- Part of a slipping fine drive in a dividing head: turned by a small worm, the wheel takes a shaft round by friction. When the shaft is cranked directly, the wheel stands still and slips.
- Shaft: steel, 15.96 mm.
- Friction washers: fibre, 16.2 mm inside and 28 mm outside, one on each face, 9 mm apart, pressed together with 220 N. They slip at 0.7 N m.
- Worm: steel, single start, right-hand, module 1, pitch diameter 16 mm, 33 mm from the shaft's axis. Ratio 50:1.
- Room: a 60 mm round pocket, open on one side. The wheel goes in there along the shaft, with the worm already in place.
- Cranking speed up to 120 rpm; some oil.
- 200 a year.

The wheel is a gear, a bearing and a clutch plate in one. Tin bronze suits the first two: it runs against the steel worm, and its plain bore runs on the steel shaft whenever the clutch slips. The 16 mm bore leaves 0.04 mm for that.

Fifty teeth at module 1 make it 52 mm across, 4 mm clear of the pocket all round. The teeth slant by atan(1/16) = 3.6° to match the worm's thread. They are hobbed straight across, with no throat, so the wheel can slide in past the worm with a slight turn; a hollowed rim would catch on it. The load is only 0.7/0.025 = 28 N, so the smaller contact is acceptable.

Both faces are flat and have no hub, since the washers rub there. Their pressure is 220/389 = 0.6 MPa. The bore's edges are chamfered 0.5 mm.

The model, in build123d:

```python
"""Fine wheel. Free on its shaft: it carries the shaft round through the friction washers, and slips when the shaft is cranked directly."""

from math import atan, cos, degrees, pi, radians, sin, sqrt, tan
from build123d import *

CUT = Mode.SUBTRACT
FINE = (1, 50, 16)
BACKLASH = 0.08
HAND_BORE = 16
FINE_T = 9


def polar(r, angle):
    return Vector(r * cos(radians(angle)), r * sin(radians(angle)))


def half_section(*corners):
    """The half section of a turned piece: (diameter, z) or (diameter, z, chamfer) at each corner."""
    at = [Vector(c[0] / 2, 0, c[1]) for c in corners]
    points = []
    for k, c in enumerate(corners):
        sides = (at[k - 1], at[(k + 1) % len(at)])
        points += [at[k] + (s - at[k]).normalized() * c[2] for s in sides] if len(c) > 2 else [at[k]]
    return Face(Wire.make_polygon(points))


class Turned(BasePartObject):
    """A half section revolved about z."""

    def __init__(self, *corners, mode=Mode.ADD):
        super().__init__(Solid.revolve(half_section(*corners), 360, Axis.Z), mode=mode)


def lead_angle(gear):
    return degrees(atan(gear[0] / gear[2]))


def wheel_teeth(gear, width, backlash):
    """Involute teeth, slanted to the worm's lead angle."""
    module, teeth, _ = gear
    pitch = module * teeth / 2
    base, root, tip = pitch * cos(radians(20)), pitch - 1.25 * module, pitch + module
    roll = lambda r: (t := sqrt(max((r / base) ** 2 - 1, 0))) - atan(t)
    half = lambda r: degrees((pi * module / 2 - backlash) / (2 * pitch) + roll(pitch) - roll(r))
    twist, step, edges = degrees(width * tan(radians(lead_angle(gear))) / pitch), 360 / teeth, []
    for k in range(teeth):
        a = k * step - twist / 2
        up, down = ([polar(r, a + side * half(r)) for r in (root, pitch, tip)] for side in (-1, 1))
        edges += [Edge.make_three_point_arc(*up), Edge.make_line(up[2], down[2]), Edge.make_three_point_arc(*down[::-1]),
                  Edge.make_line(down[0], polar(root, a + step - half(root)))]
    return Solid.extrude_linear_with_rotation(Face(Wire(edges)), (0, 0, 0), (0, 0, width), twist)


with BuildPart() as p:
    add(wheel_teeth(FINE, FINE_T, BACKLASH))
    Turned((0, 0), (HAND_BORE + 1, 0), (HAND_BORE, 0.5), (HAND_BORE, FINE_T - 0.5), (HAND_BORE + 1, FINE_T), (0, FINE_T), mode=CUT)

result = p.part
```
